Two folding blades are tied to a drone's motor by this part, which also drives them. Datum: centre of its underside.

- It sits on a motor boss 34 mm across, with M3 threads at (±7.5, ±9.8) that are 6 mm deep. The shaft's head, 15 mm across and 3 mm high, stands up in the middle.
- Each blade turns on a 10 mm steel bush, 8.9 mm long, at 31 mm to either side. An M6 x 25 countersunk screw goes down through a 5.5 mm cover plate and the bush into this part.
- A 20 mm friction washer, 2 mm thick, lies under each blade root. Folded blades sweep over the middle.
- The motor's roof is 3.5 mm below the datum at the blade pivots.
- Loads: about 2.1 kN outward from each blade at 4,000 rpm, 6.5 N m and 157 N of thrust.
- Outdoors, in pesticide mist.
- 1,200 a year.

The blades' pull passes straight through from pivot to pivot, so I want a plain, thick bar without a step. It is milled from 6061-T6, 9 mm thick and 25 mm wide, with round ends, and swells to 34 mm over the motor's boss. The swellings blend in at 6 mm radius.

The weakest section runs through the motor screws and the central hole and has about 146 mm². Even if the cover plate took nothing, 2.1 kN would give 14 MPa of plain tension there. But it pulls at mid-height of the 5.6 mm blade root, 9.7 mm above the section's centre. That bends the bar with 20 N m and, at a section modulus of 189 mm³, adds about 107 MPa at the top face. The sum, about 120 MPa, is half the 240 MPa at which 6061-T6 yields, so the bar holds.

The pivot threads run through the full 9 mm, one and a half times the M6 screw. The tips then stand 1.6 mm below, clear of the motor's roof. The central hole is 15.1 mm and centres the hub on the shaft's head.

The M3 heads are sunk 3 mm, flush with the top, so the folded blades pass over them. The part is tumbled and anodised.

The model, in FreeCAD:

```python
"""Propeller hub."""

import math

import FreeCAD as App
import Part
from FreeCAD import Vector


def four(x, y):
    return [(x, y), (-x, y), (-x, -y), (x, -y)]


CLEAR = {3: 3.4, 4: 4.5, 5: 5.5}  # clearance holes, ISO 273 medium
BOSS_R = 17
SHAFT_HEAD_R = 7.5
PIVOT_R, HUB_T, HUB_END_D, HUB_SCREW, HUB_SCREW_SINK, HUB_BLEND = 31, 9, 25, (7.5, 9.8), 3, 6
PIVOT_SCREW = 6


def hub_outline(middle):
    r = HUB_END_D / 2
    # centre of the blend between the straight side and the boss
    cy = r + HUB_BLEND
    cx = math.sqrt((middle + HUB_BLEND) ** 2 - cy ** 2)
    # where the blend meets the boss
    tx = cx * middle / (middle + HUB_BLEND)
    ty = cy * middle / (middle + HUB_BLEND)
    # middle of the blend arc
    angle = (math.atan2(-cy, -cx) - math.pi / 2) / 2
    mx = cx + HUB_BLEND * math.cos(angle)
    my = cy + HUB_BLEND * math.sin(angle)

    half = [
        Part.Arc(Vector(PIVOT_R, -r, 0), Vector(PIVOT_R + r, 0, 0), Vector(PIVOT_R, r, 0)).toShape(),
        Part.LineSegment(Vector(PIVOT_R, r, 0), Vector(cx, r, 0)).toShape(),
        Part.Arc(Vector(cx, r, 0), Vector(mx, my, 0), Vector(tx, ty, 0)).toShape(),
        Part.Arc(Vector(tx, ty, 0), Vector(0, middle, 0), Vector(-tx, ty, 0)).toShape(),
        Part.Arc(Vector(-tx, ty, 0), Vector(-mx, my, 0), Vector(-cx, r, 0)).toShape(),
        Part.LineSegment(Vector(-cx, r, 0), Vector(-PIVOT_R, r, 0)).toShape(),
    ]
    other = [e.rotated(Vector(0, 0, 0), Vector(0, 0, 1), 180) for e in half]
    return Part.Face(Part.Wire(half + other))


hub = hub_outline(BOSS_R).extrude(Vector(0, 0, HUB_T))

holes = [Part.makeCylinder(SHAFT_HEAD_R + 0.05, HUB_T + 2, Vector(0, 0, -1))]
for x, y in four(*HUB_SCREW):
    screw = Part.makeCylinder(CLEAR[3] / 2, HUB_T + 2, Vector(x, y, -1))
    head = Part.makeCylinder(3, HUB_SCREW_SINK + 1, Vector(x, y, HUB_T - HUB_SCREW_SINK))
    holes.append(screw.fuse(head))
for x in (-PIVOT_R, PIVOT_R):
    holes.append(Part.makeCylinder(PIVOT_SCREW / 2, HUB_T + 2, Vector(x, 0, -1)))

for hole in holes:
    hub = hub.cut(hole)

result = hub.removeSplitter()
Part.show(result)
```
